At each end of a vacuum interrupter, the ceramic tube's brazed edge needs cover from metal vapour and from the electric field. Design the shield for it; one piece must serve both ends.

Datum: the end plate's inner face, on the interrupter's axis. The shield is brazed to this plate. The ceramic has a 114 mm bore and begins 10 mm above the plate, on a thin metal collar 119 mm inside. A central arc shield, 104 mm across with a curled rim, begins 84.4 mm above the plate and floats at about half the voltage. The impulse is 185 kV.

At one end a 60 mm bellows stands on the plate, and its 80 mm hood comes down to 34 mm above it. At the other, a getter strip 8 mm wide is spot-welded against the shield's inside.

The vacuum must last for 10,000 operations without service. Quantity: 3600 a year.

The shield must overlap the ceramic's end without bringing a sharp edge into the field. It is a shallow cup spun from 0.76 mm 304L, which is non-magnetic and stands the brazing heat. It is electropolished, then plated for the braze.

At 24 mm high, it rises 14 mm past the ceramic's edge. The outside is 106 mm, so 4 mm stays free to the ceramic's bore. The arc shield's rim is then 60 mm away, and half the impulse makes a mean of 92/60 = 1.5 kV/mm.

A bare sheet edge would multiply that locally. The rim is therefore curled inward by 270 degrees to an outer radius of 3 mm, with the cut edge hidden inside the curl.

The floor has an 84 mm hole, which clears the bellows by 12 mm all round and leaves a flat ring about 6 mm wide for the braze. Between bend and curl, the wall is straight for 16 mm, enough for the getter.

The model, in build123d:

```python
"""Edge shield."""

import math
from build123d import *

def polar(radius, angle):
    return Vector(radius * math.cos(math.radians(angle)), radius * math.sin(math.radians(angle)))


GAUGE_22 = 0.76
EDGE_CURL = 3
CURL_ANGLE = 270
EDGE_SHIELD_D, EDGE_SHIELD_H, EDGE_SHIELD_MOUTH, SHIELD_BEND = 106, 24, 84, 4
CUT = Mode.SUBTRACT


def outline(*corners):
    """A polygon through corners (x, y), or (x, y, radius) where they are rounded."""
    points = [tuple(c)[:2] for c in corners]
    clockwise = sum(a[0] * b[1] - a[1] * b[0] for a, b in zip(points, points[1:] + points[:1])) < 0
    rounded = [c for c in corners if isinstance(c, tuple) and len(c) == 3]
    with BuildSketch() as sketch:
        Polygon(*(points[::-1] if clockwise else points), align=None)
        for radius in sorted({c[2] for c in rounded}):
            fillet([v for v in sketch.vertices() if any(c[2] == radius and math.dist((v.X, v.Y), c[:2]) < 1e-4 for c in rounded)], radius)
    return sketch.sketch


def annulus(outside, bore):
    with BuildSketch() as sketch:
        Circle(outside / 2)
        Circle(bore / 2, mode=CUT)
    return sketch.sketch


def curled(sheet, r, height, curl, side=-1):
    """A shield's section whose wall, of outer radius r, ends in a rim that is curled inward, or outward."""
    centre = Vector(r - GAUGE_22 / 2 + side * (curl - GAUGE_22 / 2), height - curl)
    fan = [centre + polar(2 * curl, 90 + side * (90 - CURL_ANGLE * k / 3)) for k in range(4)]
    with BuildSketch(Plane.XZ) as sketch:
        with Locations(centre):
            add(annulus(2 * curl, 2 * (curl - GAUGE_22)))
        add(outline(centre, *fan), mode=Mode.INTERSECT)
        add(sheet)
    return sketch.sketch


def cup(outside, height, mouth, wall=GAUGE_22, bend=SHIELD_BEND):
    """Half a spun cup that stands on its pierced floor."""
    r = outside / 2
    return outline((mouth / 2, 0), (r, 0, bend + wall), (r, height), (r - wall, height), (r - wall, wall, bend), (mouth / 2, wall))


with BuildPart() as shield:
    revolve(curled(cup(EDGE_SHIELD_D, EDGE_SHIELD_H - EDGE_CURL, EDGE_SHIELD_MOUTH), EDGE_SHIELD_D / 2, EDGE_SHIELD_H, EDGE_CURL), Axis.Z)

result = shield.part
```
